This part links a robot's shoulder to its elbow. The datum is the shoulder axis, which runs along y; x is outward, z up.

At the shoulder, a servo horn at y -26.5 and a free-turning hub at y 26.5 face outwards. Each has a 9.8 mm boss and takes four 2 mm screws on a 16 mm circle. Below, the elbow servo comes in a holder with a flat top at z -50.5 and M2 flat head screws at x 2 and 14, y ±15. Either servo can stall at 0.85 N m.

The elbow axis is at z -62. The forearm's cheeks turn about it in the planes y ±26.5 to ±27.5, with ends of 10 mm radius, and fold 140 degrees towards negative x and 20 the other way. Just below each end, their inner edge has a hollow of 4 mm radius, whose centre comes to x -3.4, z -47.9 when they are fully folded.

With the arm raised 170 degrees, the shoulder block's surface runs from x -3.2, z -33.6 to x 35.9, z -26.7, across y ±21.5. The elbow's lead must be guided up, clear of the forearm. 800 a year, left and right alike if possible.

Horn and hub ask for a fork and the elbow holder asks for a flat seat, so the arm is a box open at the top: an end plate with two cheeks and an outer bridge folded up. In 1 mm 5052 it is one laser-cut blank. It is symmetrical about y 0, so one piece serves both arms.

The cheeks stand 53 mm apart inside and have 10 mm centring holes. The plate's underside lies at z -50.5, which leaves 1.5 mm to the rounded ends of the forearm below. Four clinch nuts in the plate take the holder's screws.

The bridge stiffens the plate's outer edge. It stops at z -29, about 1 mm clear of the shoulder block with the arm fully raised. A 0.3 mm gap to the cheeks keeps the folds from fouling one another.

The inner edge of each cheek is hollowed, and a window lightens it. The lead is tied to the rail beside that window and leaves through it, away from the forearm.

CAD program (build123d, mm):

```python
"""Upper arm."""

import math
from build123d import *

SHEET = 1.0
FOLD = 2 * SHEET  # from a fold's start to the outer face of its flange; the inside radius is one thickness
CLEAR_M2 = 2.2
CLINCH_HOLE = 3.8
SERVO_W = 21
SPAN = 26.5  # to the inner face of a cheek
HALF = SPAN + SHEET
HORN_D = 20
HORN_CIRCLE = 16
PIVOT_HOLE = 10
HORN_HOLES = [(HORN_CIRCLE / 2 * x, HORN_CIRCLE / 2 * y) for x, y in ((1, 0), (0, 1), (-1, 0), (0, -1))]
HOLDER_SCREWS = [(x, y) for x in (-2, -14) for y in (-15, 15)]  # from the servo's axis
UPPER_ARM = 62
EYE = HORN_D / 2
FOLD_SLOT, FOLD_MARK, FOLD_MARK_AT = 11, 1.5, 4  # a slot in the middle of a fold, and a small hole near each end
ARM_X, ARM_BRIDGE_TOP, ARM_BRIDGE_WINDOW = (-3, 29), -29, (34, 9)
ARM_END = SERVO_W / 2 + SHEET - UPPER_ARM
BRIDGE_GAP = 0.3
ARM_EDGE = ARM_X[1] - SHEET - BRIDGE_GAP
ARM_CHEEK = [(0, 0, EYE), (0, -6, EYE), (-23, -42, -20), (ARM_X[0], ARM_END + FOLD, 0), (ARM_EDGE, ARM_END + FOLD, 0), (ARM_EDGE, ARM_BRIDGE_TOP, 0), (3.5, 1, 9)]
ARM_WINDOW = [(1, -15.5, 2.5), (7, -39.5, 2.5), (18, -39.5, 2.5), (10.5, -31, 10), (9, -11.5, 3)]


def outline(circles):
    """A face bounded by arcs on these circles and the lines tangent to them."""
    lines = []
    for (x0, y0, r0), (x1, y1, r1) in zip(circles, circles[1:] + circles[:1]):
        turn = math.atan2(y1 - y0, x1 - x0) - math.acos((r0 - r1) / math.hypot(x1 - x0, y1 - y0))
        out = Vector(math.cos(turn), math.sin(turn))
        lines.append((Vector(x0, y0) + out * r0, Vector(x1, y1) + out * r1))
    with BuildSketch() as face:
        with BuildLine():
            for (start, end), (following, _) in zip(lines, lines[1:] + lines[:1]):
                Line(start, end)
                if (following - end).length > 1e-4:
                    TangentArc(end, following, tangent=end - start)
        make_face()
    return face.sketch


def area(x0, x1, y0, y1, radius=0, mode=Mode.ADD):
    with Locations(((x0 + x1) / 2, (y0 + y1) / 2)):
        if radius:
            RectangleRounded(abs(x1 - x0), abs(y1 - y0), radius, mode=mode)
        else:
            Rectangle(abs(x1 - x0), abs(y1 - y0), mode=mode)


def holes(points, diameter):
    with Locations(*points):
        Circle(diameter / 2, mode=Mode.SUBTRACT)


def horn_pattern(x=0, y=0):
    holes([(x, y)], PIVOT_HOLE)
    holes([(x + u, y + v) for u, v in HORN_HOLES], CLEAR_M2)


def panel(plane, sketch, thickness=SHEET):
    extrude(plane.location * sketch, amount=thickness, dir=plane.z_dir)


def fold_axis(plane, start, end, angle, thickness):
    lift = 2 * thickness if angle > 0 else -thickness
    a, b = (plane.from_local_coords((*p, lift)) for p in (start, end))
    return Axis(a, (a - b) if angle > 0 else (b - a))


def flange_plane(plane, start, end, angle, thickness=SHEET):
    """The plane of the flange that is folded from the edge start-end (the panel lies to its left), toward the panel's normal if the
    angle is positive. Its origin is the middle of the fold's end, and its y leads away from the fold."""
    axis = fold_axis(plane, start, end, angle, thickness)
    a, b = (plane.from_local_coords((*p, 0)) for p in (start, end))
    turned = lambda v: v.rotate(Axis((0, 0, 0), axis.direction), abs(angle))
    return Plane(axis.position + turned((a + b) / 2 - axis.position), x_dir=a - b, z_dir=turned(plane.z_dir))


def fold(plane, start, end, angle=90, slots=(), thickness=SHEET):
    """Adds that fold, less its slots (from, to along the edge), and gives the flange's plane."""
    a, b = (plane.from_local_coords((*p, 0)) for p in (start, end))
    along, up = (b - a).normalized(), plane.z_dir * thickness
    marks = [0, *(mark for slot in slots for mark in slot), (b - a).length]
    for p, q in zip(marks[::2], marks[1::2]):
        section = Face(Wire.make_polygon([a + along * p, a + along * q, a + along * q + up, a + along * p + up]))
        revolve(section, fold_axis(plane, start, end, angle, thickness), abs(angle))
    return flange_plane(plane, start, end, angle, thickness)


def middle_slot(length, slot=FOLD_SLOT):
    return [((length - slot) / 2, (length + slot) / 2)]


def fold_marks(length):
    return [(along - FOLD_MARK / 2, along + FOLD_MARK / 2) for along in (FOLD_MARK_AT, length - FOLD_MARK_AT)]


def cheeks(web, x0, x1, edge, windows, pivots, slots=(), small_holes=(), thickness=SHEET):
    """Two like cheeks, folded from a web, that take a horn on one side and an idler hub on the other."""
    root = SPAN - thickness
    fold(web, (x0, -root), (x1, -root), slots=sorted(slots), thickness=thickness)
    fold(web, (x1, root), (x0, root), slots=sorted(slots), thickness=thickness)
    with BuildSketch() as cheek:
        add(outline(edge))
        for window in windows:
            add(outline(window), mode=Mode.SUBTRACT)
        for pivot in pivots:
            horn_pattern(*pivot)
        if small_holes:
            holes(small_holes, CLEAR_M2)
    for offset in (SPAN, -SPAN - thickness):
        panel(Plane.XZ.offset(offset), cheek.sketch, thickness)


end = ARM_END
reach = ARM_X
edge = ARM_CHEEK
windows = [ARM_WINDOW]
bridge_top = ARM_BRIDGE_TOP
bridge_window = ARM_BRIDGE_WINDOW
end_window = 18

plate, back, front = Plane.XY.offset(end), reach[0], reach[1] - FOLD
inner = HALF - FOLD - SHEET
with BuildPart() as frame:
    with BuildSketch(plate):
        area(back, front - SHEET, FOLD - HALF, HALF - FOLD)
        area(back, front, -inner, inner)
        holes([(-x, y) for x, y in HOLDER_SCREWS], CLINCH_HOLE)
        holes([((back + front) / 2, 0)], end_window)
    extrude(amount=SHEET)
    cheeks(plate, back, front - SHEET, edge, windows, [(0, 0)], middle_slot(front - SHEET - back, 8) + fold_marks(front - SHEET - back))
    height = bridge_top - end - FOLD
    with BuildSketch(fold(plate, (front, -inner), (front, inner), slots=middle_slot(2 * inner, 2))):
        area(-HALF, HALF, 0, height, 0.8)
        with Locations((0, height / 2 + 0.5)):
            RectangleRounded(*bridge_window, 3, mode=Mode.SUBTRACT)
    extrude(amount=SHEET)

result = frame.part
```
